Roller chains run along one side of a conveyor. This guard covers the downstream half, from the middle to the end at 1,565 mm. Other dimensions are outward from the centre line and up from the floor.

- Side rail: outer face at 670, top at 840, with M5 threads in that face at 834 high, 122.5, 782.5 and 1,442.5 mm along.
- Chains: 587 to 631 out, up to 943.5 high. Boards pass at 950.
- Nine roller hubs, 45 mm across and 909 high, every 177.8 mm from 88.9 mm along. The rollers' bodies end at 573 out.
- A tray below has its inner wall at 579 out, up to 884 high.
- A 45 mm square post starts 1,529.5 mm along and 644 out. A removable sensor rod crosses over the guard, 1,552 mm along, with its underside 1,004 high.
- It must come off for chain service with the rollers in place.
- Quantity: 60 a year.

There are only 6.5 mm between chain and board, so the guard's top must be thin and flat. Sheet of 1.5 mm DC01, folded to a channel, puts its top at 947 mm: 3 mm under the boards and 2 mm over the chains.

The outer leg laps 14 mm over the side rail and takes three M5 screws from outside. The inner leg goes down to 865 mm, between the rollers and the tray's wall, and overlaps that wall by 19 mm. Between the two, no gap opens onto the chain except at the hubs.

The hubs pass through the inner leg, so it has nine slots, open at the bottom and 49 mm wide. They leave 2 mm over and beside each hub. Under it, a corner up to 12.5 mm wide stays open on each side, above the tray's wall. The roller's end, 82 mm across and 3 mm from the leg, covers both corners. With the sensor rod off and three screws out, the guard lifts straight up and the rollers stay where they are.

At the outfeed end the outer corner is cut away to clear the post by 2 mm. The blank is laser-cut with all its slots before bending.

CAD program (build123d, mm):

```python
"""Outfeed guard.

x = 0 is the guard's middle, 782.5 mm along from the conveyor's middle; y is outward from the centre line, z up from the floor.
"""

from functools import cache
from typing import NamedTuple
from build123d import *

PZ = (0, 0, 1)
NY = (0, -1, 0)
COVER_SEAM = 0.5
CONVEYOR_L = 3130
CONVEYOR_W = 1340
SIDE_Z = 585
SIDE_H = 255
SIDE_DECK = 12
ROLLERS = 18
ROLLER_D = 82
ROLLER_TOP = 950
LINK_PITCH = 12.7
ROLLER_LINKS = 14
ROLLER_PITCH, ROLLER_Z = ROLLER_LINKS * LINK_PITCH, ROLLER_TOP - ROLLER_D / 2
SPROCKET_HUB = 45
POST_X = 1552
POST_Y = 689
POST_W = 45
GUARD_T, GUARD_TOP, GUARD_Y, GUARD_DROP, GUARD_GAP = 1.5, 947, 576, 865, 2  # the chain case
GUARD_LAP = 14
GUARD_SCREWS = 3
GUARD_SCREW_PITCH = 660
CLEARANCE = {4: 4.5, 5: 5.5, 6: 6.6, 8: 9, 10: 11, 12: 13.5, 16: 17.5}
DRILL_POINT = 0.3
TAP_RUN_OUT = 1.6


class Holes(NamedTuple):
    """Like holes: their mouths, the way into the piece, and their sizes. With a pitch they are tapped."""
    at: list
    along: tuple
    d: float
    depth: float
    pitch: float = 0
    blind: bool = False
    head: tuple = None
    sunk: float = 0
    reamed: bool = False


def clear(mouths, along, size, depth, **more):
    return Holes(mouths, along, CLEARANCE[size], depth, **more)


def grid(xs, ys, zs):
    return [(x, y, z) for x in xs for y in ys for z in zs]


def pair(spread, middle=0):
    return [middle - spread / 2, middle + spread / 2]


def row(count, pitch, middle=0):
    return [middle + (k - (count - 1) / 2) * pitch for k in range(count)]


def at(origin=(0, 0, 0), z=PZ, x=None):
    return Plane(origin, x_dir=x, z_dir=z).location


def against(way):
    return tuple(-Vector(way))


def turned(*outline):
    """A solid of revolution about z through (radius, z) corners."""
    with BuildPart() as part:
        with BuildSketch(Plane.XZ):
            Polygon(*outline, align=None)
        revolve(axis=Axis.Z)
    return part.part


def drill(*patterns):
    for h in patterns:
        r = h.d / 2
        mouth = [(h.head[0] / 2, 0), (h.head[0] / 2, -h.head[1]), (r, -h.head[1])] if h.head else [(h.sunk / 2, 0), (r, r - h.sunk / 2)] if h.sunk else [(r, 0)]
        core, floor = r - h.pitch / 2, -h.depth - TAP_RUN_OUT * h.pitch
        pilot = [(core, -h.depth), (core, floor)] if h.pitch else []
        end = [*pilot, (0, floor - 2 * DRILL_POINT * core)] if h.blind else [(0, -h.depth)]
        tool = turned((0, 0), *mouth, (r, -h.depth), *end)
        with Locations([at(p, against(h.along)) for p in h.at]):
            add(tool, mode=Mode.SUBTRACT)


def block(xs, ys, zs, mode=Mode.ADD):
    with Locations((sum(xs) / 2, sum(ys) / 2, sum(zs) / 2)):
        Box(abs(xs[1] - xs[0]), abs(ys[1] - ys[0]), abs(zs[1] - zs[0]), mode=mode)


def folded(plane, corners, t, r):
    """The section of bent sheet, from the corners of its middle line and the inside radius."""
    with BuildSketch(plane) as section:
        with BuildLine():
            FilletPolyline(*corners, radius=r + t / 2)
        trace(line_width=t)
    return section.sketch


ROLLER_X = row(ROLLERS, ROLLER_PITCH)
SIDE_TOP = SIDE_Z + SIDE_H
GUARD_SCREW_X, GUARD_SCREW_Z = row(GUARD_SCREWS, GUARD_SCREW_PITCH), SIDE_TOP - SIDE_DECK / 2
GUARD_L = CONVEYOR_L / 2
GUARD_X = pair(GUARD_L)
GUARD_FOOT = SIDE_TOP - GUARD_LAP
GUARD_HOLES = clear(grid(GUARD_SCREW_X, [CONVEYOR_W / 2 + GUARD_T], [GUARD_SCREW_Z]), NY, 5, GUARD_T)


def guard_channel(middle):
    half, notch = GUARD_T / 2, SPROCKET_HUB + 2 * GUARD_GAP
    inner, outer, top = GUARD_Y + half, CONVEYOR_W / 2 + half, GUARD_TOP - half
    section = folded(Plane.YZ, [(inner, GUARD_DROP), (inner, top), (outer, top), (outer, GUARD_FOOT)], GUARD_T, GUARD_T)
    with BuildPart() as guard:
        extrude(section, amount=GUARD_L / 2 - COVER_SEAM, both=True)
        with BuildSketch(Plane.XZ.offset(-GUARD_Y)):  # over the rollers' hubs
            with Locations([(x - middle, GUARD_DROP) for x in ROLLER_X if abs(x - middle) < GUARD_L / 2]):
                SlotCenterToCenter(2 * (ROLLER_Z - GUARD_DROP), notch, rotation=90)
        extrude(amount=-GUARD_T, mode=Mode.SUBTRACT)
        drill(GUARD_HOLES)
    return guard.part


@cache
def make_outfeed_guard():
    post = (POST_X - POST_W / 2 - GUARD_GAP - GUARD_X[1], POST_Y - POST_W - GUARD_GAP)
    with BuildPart() as guard:
        add(guard_channel(GUARD_X[1]))
        block((post[0], GUARD_L), (post[1], CONVEYOR_W), (GUARD_FOOT, GUARD_TOP), Mode.SUBTRACT)
    return guard.part


result = make_outfeed_guard()
```
